In a robot wrist this shaft takes the turn of a toothed belt to a mitre gear. Datum: the mitre pair's apex, z along the shaft toward the belt.

- −63 to −54: ball bearing, bore 15, held by a screw and washer on the shaft's end.
- 25 to 55: mitre gear, bore 22, slid on from the bearing's end.
- 149 to 153: lip seal for a 25 mm shaft. It keeps the gear's grease in.
- 155 to 162: ball bearing, bore 25, slid on from the belt's end.
- 70 to 162: hollow shaft round this one, bore 32 as far as the bearing. It holds the seal and this bearing, and turns by itself at up to 1,700 rpm, both ways.
- 163 to 165: steel spacer. 165 to 191: aluminium pulley, bore 22, drawn on by an end screw.
- Gear and pulley take keys of 6 × 6 × 20, centred at 42 and 177.
- Torque 17 Nm at the peak, up to 2,700 rpm, both ways.
- 120 a year.

Everything slides on from one end or the other, so the diameters rise from both ends to the middle: 15, 19 and 22 mm from the tail, then 24.8 and 25, and back to 22 under the pulley.

The shoulder at z = 55 locates the mitre gear. The one at 163 backs the pulley through the steel spacer, since a step of 1.5 mm would dig into aluminium. The shaft ends at 190, 1 mm inside the pulley's face, so the end screw pulls on the pulley and not on the shaft. Each end has an M6 thread.

The tail has such a gap too: it ends at −62.7, 0.3 mm inside its bearing's face. The bearing's ring may be up to 0.12 mm narrower than 9 mm, and on a shaft that ended flush, at −63, the washer would then stop on the shaft and not clamp the ring. With the narrowest ring, 0.18 mm of the gap is left.

Torque is no problem. On the 18.5 mm left under a key seat, 17 Nm gives 14 MPa. The seal decides the material: 42CrMo4 can be induction-hardened where the lip runs. Only the land from 144 to 163 is a full 25 mm; the stretch before it is 24.8, which shortens the grinding. The seal comes over the belt's end with its lip first, and the chamfer of 0.3 mm at 163 could cut it, so it goes on over a thin tapered sleeve. The shaft is turned between chuck and centre.

The model, in CadQuery:

```python
"""Turn shaft."""

import cadquery as cq

SNUG = 0.01  # k5 seats under the bearings' inner rings
BOND = 0.03  # play of keyed hubs and outer rings, filled with retaining compound
KEY = (6, 20, 3.5)  # width, length, sunk into the shaft: DIN 6885-1
B6002 = (15, 32, 9)

PULLEY = (2, 4, 26)  # boss, flange, teeth end here
THIN_SPACER = 2  # on the shoulder behind the pulley, which is too narrow for aluminium
MITRE_BACK = 55
BELT5_Y, BELT6_Y = 140, 169  # where the teeth begin on the hollow shaft's pulley, and on this shaft's
TEETH_W = PULLEY[2] - PULLEY[1]
BEND_Y = 60  # output face of the reducer that the hollow shaft drives
HOLLOW_Z = (BEND_Y + 10, BELT5_Y + TEETH_W)
TAIL_Y = -54  # shoulder of the tail's bearing
TAIL_END = TAIL_Y - B6002[2] + 0.3  # inside the bearing's face, so that the washer clamps the ring, which may be 0.12 narrow

LEAD = 0.3  # lead-in on each outside edge
TAIL_R = (B6002[0] + SNUG) / 2
BODY_R = 19 / 2
KEYED_R = (22 - BOND) / 2
RELIEF_R = 24.8 / 2
SEAT_R = (25 + SNUG) / 2
RELIEF_END = HOLLOW_Z[1] - 18
SEAT_END = BELT6_Y - PULLEY[1] - THIN_SPACER
SHAFT_END = BELT6_Y + TEETH_W - 1

# (radius, height)
TURN_SHAFT = [
    (0, TAIL_END),
    (TAIL_R - LEAD, TAIL_END),
    (TAIL_R, TAIL_END + LEAD),
    (TAIL_R, TAIL_Y),
    (BODY_R - LEAD, TAIL_Y),
    (BODY_R, TAIL_Y + LEAD),
    (BODY_R, 26),
    (KEYED_R - LEAD, 26),
    (KEYED_R, 26 + LEAD),
    (KEYED_R, MITRE_BACK),
    (RELIEF_R - LEAD, MITRE_BACK),
    (RELIEF_R, MITRE_BACK + LEAD),
    (RELIEF_R, RELIEF_END - 1),
    (SEAT_R, RELIEF_END),
    (SEAT_R, SEAT_END - LEAD),
    (SEAT_R - LEAD, SEAT_END),
    (KEYED_R, SEAT_END),
    (KEYED_R, SHAFT_END - LEAD),
    (KEYED_R - LEAD, SHAFT_END),
    (0, SHAFT_END),
]

shaft = cq.Workplane("XZ").polyline(TURN_SHAFT).close().revolve(360, (0, 0), (0, 1))

TURN_KEYS = (
    cq.Workplane("YZ", origin=(22 / 2 - KEY[2], 0, 0))
    .pushPoints([(0, 42), (0, BELT6_Y + 8)])
    .slot2D(KEY[1], KEY[0], 90)
    .extrude(KEY[2] + 1)
)
shaft = shaft.cut(TURN_KEYS)

# M6 threads at both ends, 14 and 17 deep, over 5 mm pilot holes
shaft = shaft.faces("<Z").workplane(origin=(0, 0, 0)).cboreHole(5, 6, 14, 17)
shaft = shaft.faces(">Z").workplane(origin=(0, 0, 0)).cboreHole(5, 6, 17, 20)

result = shaft
```
